- Receives the screw that sets the length of a telescopic wheelchair legrest.
- It sits in the top of the inner tube, which is 25 mm outside with a 19 mm bore. The tube has one 8.2 mm hole in its side, 15 mm below its top end.
- The inner tube slides in an outer tube of 25.8 mm bore; nothing may foul that.
- An M8 screw comes in from outside and ends 6.4 mm beyond the tube's axis.
- The joint carries 1.9 kN across the screw, where the two tubes meet.
- Fitters undo the screw with a key and cannot reach inside to hold anything.
- Yearly need is 3,000.

Nobody can hold a loose nut in there, so the thread has to stay in place by itself. A solid plug does that: turned from 6061 bar, 18.6 mm in diameter, and bonded into the 19 mm bore with gap-filling epoxy.

A head 2 mm thick rests on the tube's end and sets the depth. At 24 mm across it stays inside the 25 mm tube, so it passes through the outer one. The M8 thread crosses the plug 15 mm below the head, and a screw put through the tube's hole during bonding lines the two up.

The screw engages about 15.7 mm of thread, nearly two diameters, which suits repeated use in aluminium. The shear of 1.9 kN on the screw's 32.8 mm² root is 58 MPa. The plug runs on to 26 mm, which leaves 7 mm of metal below the thread and a long bonded face. It is left uncoated.

The model, in CadQuery:

```python
"""Clamp nut."""

import cadquery as cq

clamp_z = 175
ext_d = 25
ext_wall = 3
ext_top = 190
bung_l = 26
bung_head = 2


def bung_outline(d, head_d):
    return [(0, -bung_l), (d / 2 - 0.5, -bung_l), (d / 2, 0.5 - bung_l), (d / 2, 0), (head_d / 2, 0), (head_d / 2, bung_head), (0, bung_head)]


bung_d = ext_d - 2 * ext_wall - 0.4
ext_bung = bung_outline(bung_d, ext_d - 1)

nut = cq.Workplane("XZ").polyline(ext_bung).close().revolve(360, (0, 0), (0, 1))

# Cuts a hole right through, along y.
cross_hole = (
    cq.Workplane("XZ")
    .center(0, clamp_z - ext_top)
    .circle(8 / 2)
    .extrude(50, both=True)
)

result = nut.cut(cross_hole)
```
